The robot's tilting wrist body hangs in a fork. A reducer carries its right side; you design the journal for the left.

Zero is the body's left face, outward positive. The body has a 46 mm bore, 14 deep, and six M4 threads on a 55 mm circle, the first 30° from X. In the fork sit a lip seal for a 65 mm shaft, from 5 to 12, and a ball bearing 65 × 85 × 10, from 14 to 24. The bearing's inner ring must be free to slide by 1 mm, as the reducer fixes the body sideways.

A plastic cable hub, 23 high, stands on the outer end under a cover whose ceiling is at 52.5. It has a 29.4 mm spigot, 6 long, two 4.5 mm holes at X −11, Y ±16, and underneath six pockets, 8 mm wide and 4.5 deep, for the heads of the journal's screws. Motor leads with plugs pass through the middle.

Expect 600 N radially and 222°/s. The journal is fitted from outside, through bearing and seal. 300 a year.

Two things could fight over the axis here: the body's bore and the bearing. The bearing must win. So the 4 mm spigot is 45.6 mm thick, 0.4 mm loose in its bore, and the journal finds its place in the bearing before the screws are drawn. Friction then holds it: six M4 at roughly 3 kN each, with a coefficient of 0.15, give 2.7 kN against 600 N.

It is turned from C45 and blackened. The seal's lip slides at only 3.9 rad/s × 32.5 mm = 0.13 m/s, but even a slow lip wears a groove into soft steel. So the journal is induction-hardened under the lip to at least 45 HRC, about 1 mm deep, before the screw holes are drilled 2.7 mm below its surface. Before blackening it is plunge-ground to Ra 0.2 to 0.8 µm, as the spiral marks of turning would make the seal leak. It measures 64.98 mm, which lets the inner ring slide. A 69 mm collar starts at 25, 1 mm beyond the bearing.

The outer end is at 27, so the hub clears the ceiling by 2.5 mm. A 30 mm bore takes the leads and the hub's spigot. Six 4.5 mm holes run right through, and two M4 threads hold the hub. The front edge is chamfered by 1 mm to spare the seal.

The model, in build123d:

```python
"""Trunnion."""

import math
from typing import NamedTuple
from build123d import *

LEAD = 0.5  # lead-in chamfers
SLIDE = 0.02  # off a g6 journal
FLOAT = 1  # between a support bearing's sliding ring and its shoulder
CLEAR = {3: 3.4, 4: 4.5, 5: 5.5, 6: 6.6, 8: 9, 10: 11, 12: 13.5, 16: 17.5}
X, Y, Z = Vector(1, 0, 0), Vector(0, 1, 0), Vector(0, 0, 1)


def ring(pcd, count, start=None):
    """Spots on a bolt circle; by default the X axis lies between two of them."""
    turns = [math.radians((180 / count if start is None else start) + 360 * k / count) for k in range(count)]
    return [(pcd / 2 * math.cos(t), pcd / 2 * math.sin(t)) for t in turns]


def on(origin, normal, x_dir=None):
    return Plane(origin, x_dir or (Y if abs(normal.X) == 1 else X), normal)


BEARING_6813 = (65, 85, 10)
CHEEK_OUT = 65
TILT_HALF = 41
TRUNNION_PILOT, TRUNNION_BORE, TRUNNION_L, TRUNNION_SCREWS = 46, 30, 27, ring(55, 6)
TRUNNION_PLAY = 0.4  # round its pilot: it finds its place in its bearing before its screws are drawn
COIL_FLOOR_T = 6
LEAD_BLOCK = on((-11, 0, COIL_FLOOR_T), Z, Y)
LEAD_BLOCK_SCREWS = [(-16, 0), (16, 0)]
HUB_SPOTS = [(LEAD_BLOCK.origin.X, y) for y, _ in LEAD_BLOCK_SCREWS]


def chamfered(points):
    """Corners (a, b), or (a, b, r): a fillet of r, or, if r is negative, a chamfer, which is worked out here."""
    out = []
    for before, p, after in zip(points[-1:] + points[:-1], points, points[1:] + points[:1]):
        if len(p) > 2 and p[2] < 0:
            out += [tuple(p[i] - p[2] * (q[i] - p[i]) / math.dist(p[:2], q[:2]) for i in (0, 1)) for q in (before, after)]
        else:
            out.append(p)
    return out


def polygon(points):
    points = chamfered(points)
    face = Face(Wire.make_polygon([p[:2] for p in points]))
    for a, b, r in (p for p in points if len(p) > 2):
        face = face.fillet_2d(r, [face.vertices().sort_by_distance((a, b, 0))[0]])
    return face


def half_section(profile):
    """A profile of (radius, height), ready to be revolved about Z."""
    return Plane.XZ * polygon(profile)


class Holes(NamedTuple):
    """Holes below the plane: "drill", "tap", "ream", or "seat" for a flat floor under a screw's head; over: metal that stands above the plane."""
    name: str
    at: Plane
    spots: list
    d: float
    depth: float
    kind: str = "drill"
    over: float = 0
    pitch: float = 0  # if it isn't the coarse one

    def swarf(self):
        return [Solid.make_cylinder(self.d / 2, self.depth + self.over, Plane(self.at.from_local_coords((x, y, -self.depth)), z_dir=self.at.z_dir)) for x, y in self.spots]


def machine(cuts):
    """Takes the features off the part that is being built."""
    for cut in cuts:
        add(cut.swarf(), mode=Mode.SUBTRACT)


TRUNNION_SPIGOT, TRUNNION_JOURNAL, TRUNNION_SHOULDER = TRUNNION_PILOT - TRUNNION_PLAY, BEARING_6813[0] - SLIDE, CHEEK_OUT - TILT_HALF + FLOAT
TRUNNION = [(TRUNNION_BORE / 2, -4, -1), (TRUNNION_SPIGOT / 2, -4, -LEAD), (TRUNNION_SPIGOT / 2, 0), (TRUNNION_JOURNAL / 2, 0, -1), (TRUNNION_JOURNAL / 2, TRUNNION_SHOULDER),
            (34.5, TRUNNION_SHOULDER), (34.5, TRUNNION_L, -LEAD), (TRUNNION_BORE / 2, TRUNNION_L, -1)]
TRUNNION_CUTS = [Holes("screws", Plane.XY.offset(TRUNNION_L), TRUNNION_SCREWS, CLEAR[4], TRUNNION_L + 1), Holes("hub screws", Plane.XY.offset(TRUNNION_L), HUB_SPOTS, 4, 12, "tap")]
profile = TRUNNION
cuts = TRUNNION_CUTS

with BuildPart() as piece:
    revolve(half_section(profile))
    machine(cuts)

result = piece.part
```
